A motor's idler drives this gear, which must drive a sleeve one way only, clockwise seen from the front, through six rollers. Positions run rearward from the gear's front end.

- Idler: at 4.6 to 21.6 mm, for 41 teeth, module 1.25, 20 degrees, shift -0.25.
- Sleeve: race 26.95 mm from 1.2 to 21.2, hubs of 23.95 mm on both sides.
- Rollers: 6 x 20 mm, wedged at 7.5 degrees, pressing outward with 18.5 kN each in a 98 N m kick-back. They may shift 0.6 mm either way.
- Roller springs: 19.6 mm wide, each needing a flat seat 7.2 mm behind its roller, leaning 30 degrees open outward, under an outer wall 19 mm from the axis.
- Front closure: a loose washer, 41 x 1 mm, under a pressed cover of 46 mm bore, 2.5 mm deep. The cover's last 0.5 mm is squeezed in to 45.5 mm.
- Bearings: 1.9 mm in front and at 25.6 mm.

Greased once. Yearly need: 100,000.

The ramps and teeth take rolling and sliding contact, so I choose 16MnCr5, case-hardened. The blank is cold formed as a cup. One cam-shaped punch makes all six pockets, which are open to the front and have no undercut.

The pockets are 21.4 mm deep, for washer, roller and 0.4 mm of end play, over a 3 mm floor. Each ramp continues 1.4 mm ahead of the roller and 1.0 mm behind it, more than the 0.6 mm shift. Between the pockets, 27 mm lands run on the race, and the floor's 24 mm bore runs on the hub. About 4.1 mm of wall remains between pockets and tooth roots, and the spring seats have R2 corners.

The teeth are hobbed, 22 mm long. In front of them a 46.08 mm spigot lies below the 47.5 mm roots, so the hob runs out freely. The cover grips this spigot, and its edge fills a groove 0.5 mm wide beside the solid shoulder.

The part in CadQuery (millimetres):

```python
"""Clutch gear."""

from math import acos, atan, cos, degrees, pi, radians, sin, tan
import cadquery as cq

EDGE = 0.3
RUNNING_PLAY, END_PLAY, CLEARANCE = 0.05, 0.4, 0.4
PRESSURE_ANGLE = 20
RIM_D = 52.6
GEAR_TEETH, GEAR_MODULE, GEAR_SHIFT, GEAR_BACKLASH = 41, 1.25, -0.25, 0.08
GEAR_D = GEAR_MODULE * (GEAR_TEETH + 2 + 2 * GEAR_SHIFT)
GEAR_ROOT_D = GEAR_D - 4.5 * GEAR_MODULE
GEAR_L, GEAR_HEEL, GEAR_STEP = 24.4, 1.5, 0.4  # the tips begin flush with the cover's outside, RIM_D, and step up behind it
SPIGOT_D, SPIGOT_L, SPIGOT_FIT = 46, 2.4, 0.08  # H8/u6, with a solid shoulder out to the tooth roots
BEAD_D, BEAD_W = 45.5, 0.5  # a lip of the cover, which that shoulder upsets into the spigot's groove
ROLLERS = 6
ROLLER_D = 6
ROLLER_L = 20
LAND_D, HUB_D, WASHER_D, WASHER_T = 27, 24, 41, 1
WEDGE, RAMP_SPARE, RAMP_LIFT = 7.5, 5, 3.5  # degrees: wedge angle; ramp beyond the roller, for tolerance and load; ramp behind it
RACE_D = LAND_D - RUNNING_PLAY
ROLLER_R = (RACE_D + ROLLER_D) / 2
POCKET_DEPTH = WASHER_T + ROLLER_L + END_PLAY
STRIP_T = 0.07
LEGS = (4.1, 4.1, 4.1, 2.5)
FOLD = 150
FOLD_R = 0.5
SPRING_TIP = cq.Vector(ROLLER_R + 1.8, (ROLLER_D + STRIP_T) / 2)
SEAT_WALL, SEAT_CORNER = 19, 2


def polar(r, angle):
    return cq.Vector(r * cos(radians(angle)), r * sin(radians(angle)))


def tooth_gap(teeth, module, shift, tip_d, root_d, backlash=0):
    """The gap between two involute teeth, across the axis. It lies about +x, has a rounded root and opens past the tips."""
    slope = tan(radians(PRESSURE_ANGLE))
    pitch_r, tip_r, root_r, root_fillet = module * teeth / 2, tip_d / 2 + module / 20, root_d / 2, 0.3 * module
    base_r = pitch_r * cos(atan(slope))
    start_r = max(base_r, root_r + root_fillet)

    def involute(r):
        return tan(acos(base_r / r)) - acos(base_r / r)

    def half_angle(r):
        return degrees((pi / 2 - 2 * shift * slope + backlash / module) / teeth + involute(r) - involute(pitch_r))

    flank = [polar(r, half_angle(r)) for r in (start_r + (tip_r - start_r) * k / 4 for k in range(5))]
    foot = polar(root_r, half_angle(start_r) - degrees(root_fillet / root_r))
    mouth = flank[-1] + cq.Vector(module, 0)
    side = [
        cq.Edge.makeTangentArc(flank[0], flank[0] - flank[1], foot),
        cq.Edge.makeSpline(flank),
        cq.Edge.makeLine(flank[-1], mouth),
    ]
    root = cq.Edge.makeThreePointArc(cq.Vector(foot.x, -foot.y), cq.Vector(root_r, 0), foot)
    opening = cq.Edge.makeLine(mouth, cq.Vector(mouth.x, -mouth.y))
    other_side = [edge.mirror("XZ") for edge in reversed(side)]
    return cq.Wire.assembleEdges([root, *side, opening, *other_side])


def spring_end():
    """The end, at the pocket's end, of the middle of the roller spring's strip as it sits."""
    heading = 180
    end = SPRING_TIP + polar(LEGS[0], heading)
    for k, leg in enumerate(LEGS[1:]):
        side = -((-1) ** k)
        across = heading + 90 * side
        heading += FOLD * side
        end += polar(FOLD_R + STRIP_T / 2, across) - polar(FOLD_R + STRIP_T / 2, across + FOLD * side)
        end += polar(leg, heading)
    return end


def make_cavity():
    """The lands that run on the race, and between them the pockets: a ramp with round ends, then the spring's seat."""
    ramp_centre = cq.Vector(ROLLER_R, 0) - polar(ROLLER_R, -WEDGE)
    first, last = -WEDGE - RAMP_SPARE, -WEDGE + RAMP_LIFT
    first_centre, last_centre = ramp_centre + polar(ROLLER_R, first), ramp_centre + polar(ROLLER_R, last)
    narrow_end = first_centre + polar(ROLLER_D / 2, first - 90)
    inner_end = narrow_end - polar(ROLLER_D, first)
    splay = 180 - FOLD
    foot = spring_end() + polar(STRIP_T / 2, splay + 90)
    corner = foot + polar((SEAT_WALL - foot.dot(polar(1, splay / 2))) / cos(radians(splay / 2)), splay)

    seat = (
        cq.Workplane("XY")
        .polyline([
            inner_end, narrow_end, corner - polar(ROLLER_D + LEGS[0], splay / 2 + 90),
            corner, corner - polar(2 * LEGS[0], splay)])
        .close()
        .extrude(POCKET_DEPTH)
        .edges(cq.selectors.NearestToPointSelector((corner.x, corner.y, POCKET_DEPTH / 2)))
        .fillet(SEAT_CORNER)
    )
    ramp_r = ROLLER_R + ROLLER_D / 2
    ramp = (
        cq.Workplane("XY")
        .moveTo(inner_end.x, inner_end.y)
        .lineTo(narrow_end.x, narrow_end.y)
        .threePointArc(first_centre + polar(ROLLER_D / 2, first - 45), ramp_centre + polar(ramp_r, first))
        .threePointArc(ramp_centre + polar(ramp_r, (first + last) / 2), ramp_centre + polar(ramp_r, last))
        .threePointArc(last_centre + polar(ROLLER_D / 2, last + 45), last_centre + polar(ROLLER_D / 2, last + 90))
        .close()
        .extrude(POCKET_DEPTH)
    )
    pocket = seat.union(ramp).val()
    pockets = cq.Workplane("XY").polarArray(0, 0, 360, ROLLERS).eachpoint(lambda loc: pocket.moved(loc))
    return cq.Workplane("XY").circle(LAND_D / 2).extrude(POCKET_DEPTH).union(pockets)


spigot, recess = SPIGOT_D + SPIGOT_FIT, WASHER_D + CLEARANCE
blank = (
    cq.Workplane("XZ")
    .moveTo(recess / 2, 0)
    .lineTo(spigot / 2 - EDGE, 0)
    .lineTo(spigot / 2, EDGE)
    .lineTo(spigot / 2, SPIGOT_L - BEAD_W)
    .lineTo(BEAD_D / 2, SPIGOT_L - BEAD_W)
    .lineTo(BEAD_D / 2, SPIGOT_L)
    .lineTo(RIM_D / 2, SPIGOT_L)
    .lineTo(RIM_D / 2, SPIGOT_L + GEAR_STEP)
    .lineTo(GEAR_D / 2, SPIGOT_L + GEAR_STEP + EDGE)
    .lineTo(GEAR_D / 2, GEAR_L - GEAR_HEEL)
    .tangentArcPoint((GEAR_D / 2 - GEAR_HEEL, GEAR_L), relative=False)
    .lineTo(HUB_D / 2, GEAR_L)
    .lineTo(HUB_D / 2, WASHER_T)
    .lineTo(recess / 2, WASHER_T)
    .close()
    .revolve(360, (0, 0, 0), (0, 1, 0))
)

gap = cq.Solid.extrudeLinear(
    tooth_gap(GEAR_TEETH, GEAR_MODULE, GEAR_SHIFT, GEAR_D, GEAR_ROOT_D, GEAR_BACKLASH), [], cq.Vector(0, 0, GEAR_L))
gaps = (
    cq.Workplane("XY")
    .polarArray(0, 180 / GEAR_TEETH, 360, GEAR_TEETH)
    .eachpoint(lambda loc: gap.moved(loc))
)

result = blank.cut(gaps).cut(make_cavity())
```
